The tilting cradle of a welding positioner turns on a trunnion at each side. On the side without the drive, this boss joins the trunnion to the cradle's 20 mm steel wall. Taking the wall's inner face as datum, the boss must end 34.8 mm outward, where a shim ring of 62 mm outside diameter runs against it. The trunnion's seat is 48.05 mm across and 22 mm long and is shrunk in; two M10 screws through it, 13 mm either side of its axis, stand 10 mm out of its end. The bush loads the trunnion with 10 kN, 18 mm beyond the boss. Both of the cradle's sockets must line up after welding. Quantity: 150 a year.

A boss lets the wall be thin while the socket is deep. I turn it from S235, which welds well to the wall, and bore the 48 mm socket in line with the opposite one once the cradle is welded.

The load's moment about the socket's middle is 10 kN × 29 mm = 290 N m. Over 48 × 22 mm the peak pressure is 9.5 + 6 × 290,000 / (48 × 22²) = 84 N/mm², below yield.

The socket stops 12.8 mm short of the inner end. That floor gives the two M10 screws their 10 mm of thread and a face to pull the trunnion against. An 80 mm outside leaves 16 mm of wall to hold the shrink fit, and an end face wider than the shim. One-millimetre chamfers lead the trunnion in and break the outer edges.

The model, in CadQuery:

```python
"""Near trunnion boss."""

import cadquery as cq

HALF_WIDTH = 360
POST = dict(w=60, h=30, wall=4, r=6)
SIDE_T = 10
INSIDE_Y = HALF_WIDTH - SIDE_T - POST["h"]
END_PLAY = 0.2
SHIM_T = 2
BUSH_FLANGE_T = 3
TRUNNION_SCREWS = ((13, 0), (-13, 0))
BOSS_D = 80
SOCKET_D = 48
NEAR_SOCKET = 22
BOSS_END_Y = INSIDE_Y - BUSH_FLANGE_T - END_PLAY - SHIM_T
NEAR_WALL_Y = -300
FAR_WALL_Y = 255
WALL_T = 20
SECTOR_WALL_T = 22
ROOM_Y = (NEAR_WALL_Y + WALL_T, FAR_WALL_Y - SECTOR_WALL_T)
NEAR_BOSS_L = BOSS_END_Y + ROOM_Y[0]

length = NEAR_BOSS_L
depth = NEAR_SOCKET

boss = (
    cq.Workplane("XY")
    .circle(BOSS_D / 2)
    .extrude(length)
    .edges("%CIRCLE")
    .chamfer(1)
)
socket = boss.faces(">Z").workplane().hole(SOCKET_D, depth)
boss = socket.faces(">Z").edges(cq.selectors.RadiusNthSelector(0)).chamfer(1)
boss = boss.faces("<Z").workplane(origin=(0, 0, 0)).pushPoints(TRUNNION_SCREWS).hole(10)

result = boss
```
